One coil for one tooth of a servo motor, 240,000 a year. Four in series make a phase, carrying 8.61 A rated and 37.95 A peak without a fan. Each turn gives about 0.27 V at 1,000 rpm, and a phase should give 34 to 39 V.

It sits on a plastic former whose barrel is 13.2 × 50.6 mm with 2 mm corners, between cheeks 12.1 apart. The inner cheek starts 40.6 mm from the motor's axis. Teeth stand every 30°, and a 0.25 mm insulating sheet lies midway between neighbours; the coil must not touch it. Insulation has to stand 155 °C.

Both ends leave toward the rear, 3.6 mm to each side of the tooth's centre line and 1.7 mm outside the former, and pass 1.5 mm holes in a 1.6 mm board. The board's near face is 33 mm from the coil's middle. On its way there each end passes a slot in the outer cheek, 23.7 to 26.1 mm from the coil's middle, and then a terminal block on that cheek, whose 1.25 mm groove grips it over the last 4.5 mm before the board.

The voltage sets the turns: 4 × 34 × 0.27 = 36.7 V, in the middle of the range. With the turns fixed, loss falls with thicker wire, so I use 1.2 mm enamelled copper of class 180. A coil takes 4.9 m, which is 0.0172 × 4.9 / 1.13 = 0.075 Ω cold.

The wire is laid at a pitch of 1.31 mm. Beside the tooth each layer lies in the grooves of the one below, which packs it closer than stacking turn on turn. The crossings happen at the heads, where there is more room. Three layers hold 8.5 turns each; the fourth stops short at its inner end, where the slot narrows, and one turn lies on top. The nearest turn stays 0.3 mm from the slot's middle, and the sheet needs 0.125.

The ends are stripped and pointed to find their holes, and stand 0.8 mm past the board for soldering.

The model, in FreeCAD:

```python
"""Coil. The enamel is drawn thin, so that turns which press on each other stay apart.

z points out along the tooth from the former's inner end, 40.6 mm from the motor's axis; y points to the motor's rear, from the coil's middle.
"""

import math
import FreeCAD as App
import Part
from FreeCAD import Vector

SHEET, SHEETS = 0.5, 92
STACK = SHEET * SHEETS
TOOTH_W = 11
TOOTH_ROOT = 40.6
YOKE_FLAT = 54.5
BOBBIN_PLAY = 0.1
BOBBIN_H = YOKE_FLAT - TOOTH_ROOT - 2 * BOBBIN_PLAY
BOBBIN_WALL, BOBBIN_END, BOBBIN_ROUND = 1, 2.3, 2
BOBBIN_L = 66
WIRE, ENAMEL, WIRE_PITCH, WIRE_BEND, WIRE_POINT = 1.2, 0.05, 1.31, 1.6, 0.3  # grade 2, at its largest; its ends are stripped and pointed
WOUND = ((4, -4), (-4, 4), (4, -4), (-3, 4), (4, 4))  # 34 turns: each layer's first and last place, in pitches out from the bobbin's middle
HEAD_RISE = 1.5  # from layer to layer at the coil's heads, where the turns cross
END_X, END_Z, END_PROUD = 3.6, BOBBIN_H + 1.7, 0.8  # where a coil's two ends lie in the block, and how far they pass the board
BOARD_T = 1.6
BARREL_X, BARREL_Y = TOOTH_W / 2 + BOBBIN_PLAY + BOBBIN_WALL, STACK / 2 + BOBBIN_END
LAID, NESTED = WIRE / 2 + ENAMEL, WIRE_PITCH * math.sin(math.radians(60))
END_Y = BOBBIN_L / 2 + BOARD_T + END_PROUD
QUARTER_HELIX = [(0, 0, 0), (0.2, 0, 0), (0.613, 0.05, 0.74), (0.95, 0.387, 0.26), (1, 0.8, 1), (1, 1, 1)]  # runs smoothly into both straights


def winding():
    """The wire's straights, each as a point on it and its way. Beside the tooth a layer lies in the grooves of the one below; at each head the wire steps half a pitch."""
    sides = [(layer, first + (k if layer % 2 else -k) / 2) for layer, (first, last) in enumerate(WOUND) for k in range(2 * abs(last - first) + 1)]
    sides.append((sides[-1][0] + 0.2, sides[-1][1]))  # the last side rides on the one below it
    straights = []
    for k, (layer, place) in enumerate(sides):
        side = -1 if k % 2 else 1
        straights.append(((side * (BARREL_X + LAID + layer * NESTED), 0, BOBBIN_H / 2 + place * WIRE_PITCH), (0, -side, 0)))
        for next_layer, next_place in sides[k + 1:k + 2]:
            climbs_first = next_layer > layer and next_place != place
            level, across = (next_layer, place) if climbs_first else ((layer + next_layer) / 2, (place + next_place) / 2)
            straights.append(((0, -side * (BARREL_Y + LAID + level * HEAD_RISE), BOBBIN_H / 2 + across * WIRE_PITCH), (-side, 0, 0)))
    # Both ends pass a slot in the outer cheek, cross to the terminal block and run along its grooves
    cheek = (0, BARREL_Y, END_Z), (1, 0, 0)
    first = [((END_X, END_Y, END_Z), (0, -1, 0)), cheek, ((straights[0][0][0], BARREL_Y, 0), (0, 0, -1))]
    last = [((straights[-1][0][0], BARREL_Y, 0), (0, 0, 1)), cheek, ((-END_X, END_Y, END_Z), (0, 1, 0))]
    return [(Vector(*point), Vector(*way)) for point, way in first + straights + last]


WINDING = winding()


def coil_bends():
    """For each quarter bend of the wire: its start, its ways in and out, its radius, and its step aside."""
    for k, ((before, way_in), (after, way_out)) in enumerate(zip(WINDING, WINDING[1:])):
        radius = BOBBIN_ROUND + LAID if 3 <= k < len(WINDING) - 4 else WIRE_BEND
        reach, axis = after - before, way_in.cross(way_out)
        yield before + way_in * (reach.dot(way_in) - radius), way_in, way_out, radius, axis * reach.dot(axis)


(reached, heading), (finish, _) = WINDING[0], WINDING[-1]
profile = Part.Wire([Part.Circle(reached, heading, WIRE / 2 + ENAMEL / 4).toShape()])
way = []
for start, way_in, way_out, radius, step in coil_bends():
    way.append(Part.LineSegment(reached, start).toShape())
    poles = [start + (way_in * on + way_out * off) * radius + step * aside for on, off, aside in QUARTER_HELIX]
    bend = Part.BezierCurve()
    bend.setPoles(poles)
    way.append(bend.toShape())
    reached = poles[-1]
way.append(Part.LineSegment(reached, finish).toShape())
coil = Part.Wire(way).makePipeShell([profile], True, False)
coil = coil.makeChamfer(WIRE_POINT, [e for f in coil.Faces if isinstance(f.Surface, Part.Plane) for e in f.Edges])

result = coil
Part.show(result)
```
